Two nested compression springs push on this part, which passes their force to a pull rod. Taking the rod's end face as zero, the inner spring (60 mm outside, 39 mm inside) ends at 20 mm and the outer one (102 mm outside, 66 mm inside) at 56 mm. At full load they push with 6.2 and 18.5 kN away from the rod. The rod is 32 mm thick and has an M16 thread in its end. Everything slides in a greased liner of 104 mm bore, and a fixed cover stands at 67 mm when the rod is fully in; a 42 mm boss in the cover's middle then reaches down to 36 mm. 300 are needed per year.

The two springs end 36 mm apart, so the part becomes a stepped cup, turned from solid C45 round bar. Hollow bar of this outside has a far wider bore than the 18 mm screw hole, and would leave no nose or floor.

A nose of 37 mm centres the inner spring, which rests on the shoulder at 20 mm. The 64 mm body fits inside the outer spring and carries a flange at 56 mm. The flange is 10 mm thick: 18.5 kN at a lever of 10 mm, spread over the body's 201 mm circumference, bends it to about 55 MPa. Its 103.4 mm diameter leaves 0.3 mm to the liner on each side, so it also guides the rod's end.

An M16 cap screw through a 16 mm floor carries both springs' 24.7 kN into the rod, which is 157 MPa on its 157 mm². Its head sits deep in a 26 mm bore, and above 34 mm a 46 mm bore clears the cover's boss. The top ends at 66 mm, 1 mm below the cover.

The model, in FreeCAD:

```python
"""Piston. The rod's end face, the brief's zero, lies at z = 770; z points away from the rod."""

import FreeCAD as App
import Part
from FreeCAD import Vector


def broken(profile, size):
    """A turned profile with every square outside corner chamfered."""
    area = sum(a[0] * b[1] - b[0] * a[1] for a, b in zip(profile, [*profile[1:], profile[0]]))
    out = []
    for before, corner, after in zip([profile[-1], *profile], profile, [*profile[1:], profile[0]]):
        here = Vector(corner[0], corner[1], 0)
        a = here - Vector(before[0], before[1], 0)
        b = Vector(after[0], after[1], 0) - here
        if corner[0] and a.cross(b).z * area > 0 and abs(a.dot(b)) < 1e-6 and min(a.Length, b.Length) > 2.5 * size:
            for v in (a * -1, b):
                p = here + v * (size / v.Length)
                out.append((p.x, p.y))
        else:
            out.append(corner)
    return out


def turned(profile):
    """Revolves a profile of (radius, z)."""
    points = [Vector(r, 0, z) for r, z in profile]
    face = Part.Face(Part.makePolygon([*points, points[0]]))
    return face.revolve(Vector(0, 0, 0), Vector(0, 0, 1), 360)


ROD_TO = 770
OUTER_SEAT, INNER_SEAT = ROD_TO + 56, ROD_TO + 20  # on the piston
CAN_LINER_BORE = 52
GUIDE_R = 18.5
PISTON_SCREW_GRIP = 16
PISTON_R = CAN_LINER_BORE - 0.3
PISTON = broken([(9, ROD_TO), (GUIDE_R, ROD_TO), (GUIDE_R, INNER_SEAT), (32, INNER_SEAT), (32, OUTER_SEAT), (PISTON_R, OUTER_SEAT), (PISTON_R, OUTER_SEAT + 10), (23, OUTER_SEAT + 10),
                 (23, INNER_SEAT + 14), (13, INNER_SEAT + 14), (13, ROD_TO + PISTON_SCREW_GRIP), (9, ROD_TO + PISTON_SCREW_GRIP)], 1)

result = turned(PISTON)
Part.show(result)
```
